- Outer skin of a travelling carriage on a washing robot; keeps spray off the cylinder and guides inside.
- Datum: centre of the housing's half-round nose; y toward the glass, z up.
- Two 10 mm side plates, outer faces at x = ±170. Their edge follows a radius of 153 mm round the nose, then runs straight at z = ±153.
- M4 threads in each edge, at x = ±165: on the nose at ±15°, ±45° and ±75°, above at y = 125, below at y = 45, 150, 255, 360 and 465.
- A deck, its top at z = 155, starts at y = 210. The housing's glass end is at y = 520.
- A chain bracket's flat foot, 4 mm thick, lies on the skin's top and on the deck, across their joint: x = ±155, y = 120 to 236.
- A 40 mm hose runs round the nose, its near side at radius 158.
- Leads enter from above at x = -60, y = 65, through a grommet for a 40 mm hole.
- One a year, painted neighbours, rain.

Any joint on the nose would face the spray, so the skin is a single strip that runs over the top, round the nose and along the bottom.

It is 2 mm of 5052-H32, a grade that rolls without cracking. The flat blank is laser-cut with all its holes, 340 mm wide and about 1,213 mm long: 520 mm of bottom, 484 mm of arc and 209.5 mm of top. Rolling gives an inner radius of 153 mm, so the strip lies on the side plates. The outside is at 155 mm and leaves the hose 3 mm.

The top ends 0.5 mm before the deck and flush with it. The bottom runs on to the housing's glass end.

Twelve 4.5 mm holes along each edge, about 80 mm apart on the nose, hold the sheet to its curve. One 40 mm hole in the top lets the leads in.

The model, in CadQuery:

```python
"""Housing wrap. Here the centre of the nose lies at y = -425, z = -185, not at the origin."""

import math
import cadquery as cq

SIDES = (-1, 1)
CLEAR = {3: 3.4, 4: 4.5, 5: 5.5, 6: 6.6, 8: 9, 10: 11, 12: 13.5}  # ISO 273 medium holes
PLATE, SKIN = 10, 2  # structural plate and cover sheet
BLOCK_H = 30
DECK_Z, DECK_Y = -BLOCK_H, (-215, 95)
HOUSING_W, NOSE_R, NOSE_Y = 340, 155, -425
NOSE_Z = DECK_Z - NOSE_R
WRAP_ANGLES, WRAP_TOP_SCREWS, WRAP_BOTTOM_SCREWS = (-75, -45, -15, 15, 45, 75), (-300,), (-380, -275, -170, -65, 40)
WRAP_HOLE, WRAP_HOLE_D = (-60, -360), 40


def drill(plane, spots, d, depth):
    """A cutter for holes at spots on the plane, running along its normal."""
    return cq.Workplane(plane).pushPoints(spots).circle(d / 2).extrude(depth)


half, bottom = HOUSING_W / 2, NOSE_Z - NOSE_R
top_end = DECK_Y[0] - 0.5
inner_r = NOSE_R - SKIN
screw_xs = [s * (half - PLATE / 2) for s in SIDES]

# The bent sheet, seen from the side
wrap = (
    cq.Workplane("YZ")
    .moveTo(DECK_Y[1], bottom)
    .lineTo(NOSE_Y, bottom)
    .threePointArc((NOSE_Y - NOSE_R, NOSE_Z), (NOSE_Y, DECK_Z))
    .lineTo(top_end, DECK_Z)
    .lineTo(top_end, DECK_Z - SKIN)
    .lineTo(NOSE_Y, DECK_Z - SKIN)
    .threePointArc((NOSE_Y - inner_r, NOSE_Z), (NOSE_Y, bottom + SKIN))
    .lineTo(DECK_Y[1], bottom + SKIN)
    .close()
    .extrude(half, both=True)
)

# Screws round the nose
for a in WRAP_ANGLES:
    way = cq.Vector(0, math.cos(math.radians(a)), math.sin(math.radians(a)))
    spot = cq.Vector(0, NOSE_Y, NOSE_Z) - way * (NOSE_R + 1)
    plane = cq.Plane(origin=spot, xDir=(1, 0, 0), normal=way)
    wrap = wrap.cut(drill(plane, [(x, 0) for x in screw_xs], CLEAR[4], SKIN + 2))

# Screws along the top and the bottom
for z, ys in ((DECK_Z - SKIN - 1, WRAP_TOP_SCREWS), (bottom - 1, WRAP_BOTTOM_SCREWS)):
    plane = cq.Plane(origin=(0, 0, z), xDir=(1, 0, 0), normal=(0, 0, 1))
    wrap = wrap.cut(drill(plane, [(x, y) for x in screw_xs for y in ys], CLEAR[4], SKIN + 2))

top = cq.Plane(origin=(0, 0, DECK_Z - SKIN - 1), xDir=(1, 0, 0), normal=(0, 0, 1))
wrap = wrap.cut(drill(top, [WRAP_HOLE], WRAP_HOLE_D, SKIN + 2))

result = wrap
```
